A servo case needs a lid that closes it from below and keeps dust and splashes off the circuit board. Millimetres, from the centre of the lid's underside, z up.

- It meets a case rim of 40 × 20, corner radius 1, at z 2.3. The opening in the rim is 37.5 × 17.5, with its corners cut off by 5.3 for the screws.
- At the +x end the rim has a notch for the lead, 5.2 wide and centred on y 0. The soft neck of a TPE strain relief fills it and presses on the lid and its O-ring.
- A soft O-ring of 0.7 cord seals this joint inside the screws and wants 0.2 of squeeze.
- Four 2 mm screws at (±17.8, ±7.8), with heads 3.6 across and 1.4 high, clamp the whole case from this side. They may stand no more than 0.3 below the underside.
- The board's underside is at z 3.05. A foam pad, 31 × 14 × 1, lies on the lid and presses on the board's components, which are about 0.9 high.
- Quantity: 20,000 a year.

The lid is flat with detail on both faces, which suits moulding. PBT-GF30 stays stiff under four screws at the corners.

The pad and the components need 1.9 mm under the board, so the tray's floor is 1.2 mm thick and leaves 1.85 mm. The foam takes up the difference.

Screw heads sit in open corner recesses 1.2 mm deep. They stand 0.2 mm proud, and 1.1 mm of plastic stays under each head, or 0.6 mm where the seal's groove passes over its inner edge. Deeper recesses would hide the heads but thin that clamped web.

The tray's floor has a 0.4 mm rounding at its edge. The recesses' ceilings lie at the same height but go without it, so that the holes stay 2.2 mm wide right up to the heads. Rounded too, each hole would open to 3.0 mm under the 3.6 mm head, whose seat would shrink from a ring 0.7 mm wide to one of 0.3 mm.

The seal lies in a groove 0.5 mm deep and 0.95 mm wide. With the rim as its lid, the 0.7 mm cord is squeezed by 0.2 mm, and the screws clamp plastic on plastic. Across the lead's notch the strain relief's soft neck is the lid, and as it gives a little, the squeeze is somewhat less there. The groove's inner wall carries on upward as a lip, 0.6 mm above the joint, which locates the cover with 0.1 mm of play. The outer walls have 3° of draft.

The model, in CadQuery:

```python
"""Bottom cover."""

import math
import cadquery as cq

LENGTH = 40
WIDTH = 20
CORNER_R = 1
WALL = 1.25
COVER_DRAFT = 3
INSIDE_R = 0.4
COVER_CHAMFER = 0.1
COVER_H = 2.3
SCREW_X, SCREW_Y = 17.8, 7.8
SCREW_D = 2
SCREW_PLAY = 0.1
ROOM_CUT, ROOM_R = 5.3, 2
COVER_PLAY = 0.1
LIP_W = 1
COVER_LIP_H = 0.6
SEAM_GAP = 0.5
SEAM_GLAND = 0.95
LEAD_IN = 0.3
FLOOR_T = 1.2
NOTCH_R, NOTCH_INSET, NOTCH_H, NOTCH_SLANT, NOTCH_FLARE, COVER_EDGE_R = 4.7, 0.5, 1.2, 10, 0.5, 0.3
SCREW_PLACES = [(i * SCREW_X, j * SCREW_Y) for i in (-1, 1) for j in (-1, 1)]


def level(z):
    return cq.Workplane("XY", origin=(0, 0, z))


def tan(degrees):
    return math.tan(math.radians(degrees))


def room_outline(grow=0):
    """The inside of the case at its seams: the corners are cut off for the screws."""
    return (
        cq.Sketch()
        .rect(LENGTH - 2 * (WALL - grow), WIDTH - 2 * (WALL - grow))
        .vertices()
        .chamfer(ROOM_CUT + grow * (2 - math.sqrt(2)))
        .reset()
        .vertices()
        .fillet(ROOM_R + grow)
        .reset()
    )


cover = (
    level(COVER_H)
    .workplane(invert=True)
    .placeSketch(cq.Sketch().rect(LENGTH, WIDTH).vertices().fillet(CORNER_R).reset())
    .extrude(COVER_H, taper=COVER_DRAFT)
    .faces(">Z")
    .edges()
    .chamfer(COVER_CHAMFER)
    .faces("<Z")
    .edges()
    .fillet(COVER_EDGE_R)
)

# Flared corner recesses for the screw heads
notch = cq.Solid.makeCone(NOTCH_R, NOTCH_R - NOTCH_H * tan(NOTCH_SLANT), NOTCH_H)
flare = cq.Solid.makeCone(NOTCH_R + NOTCH_FLARE, NOTCH_R - NOTCH_FLARE, 2 * NOTCH_FLARE)
corners = level(0).rarray(LENGTH - 2 * NOTCH_INSET, WIDTH - 2 * NOTCH_INSET, 2, 2)
cover = cover.cut(corners.eachpoint(lambda loc: notch.moved(loc)))
cover = cover.cut(corners.eachpoint(lambda loc: flare.moved(loc)))
cover = cover.cut(level(0).pushPoints(SCREW_PLACES).circle(SCREW_D / 2 + SCREW_PLAY).extrude(COVER_H))

# Groove that holds the seam ring, the lip that locates the cover, and the tray inside it
seam = level(COVER_H - SEAM_GAP)
groove = seam.placeSketch(room_outline(SEAM_GLAND - COVER_PLAY)).extrude(SEAM_GAP)
lip = (
    seam.placeSketch(room_outline(-COVER_PLAY))
    .extrude(SEAM_GAP + COVER_LIP_H)
    .faces(">Z")
    .edges()
    .chamfer(LEAD_IN / 2)
)
top = COVER_H + COVER_LIP_H
# Round the tray's floor only: the recesses' ceilings keep their full seats for the screw heads
tray = (
    level(top)
    .workplane(invert=True)
    .placeSketch(room_outline(-COVER_PLAY - LIP_W))
    .extrude(top - FLOOR_T, taper=COVER_DRAFT)
    .faces("<Z")
    .edges()
    .fillet(INSIDE_R)
)

result = cover.cut(groove).union(lip).cut(tray)
```
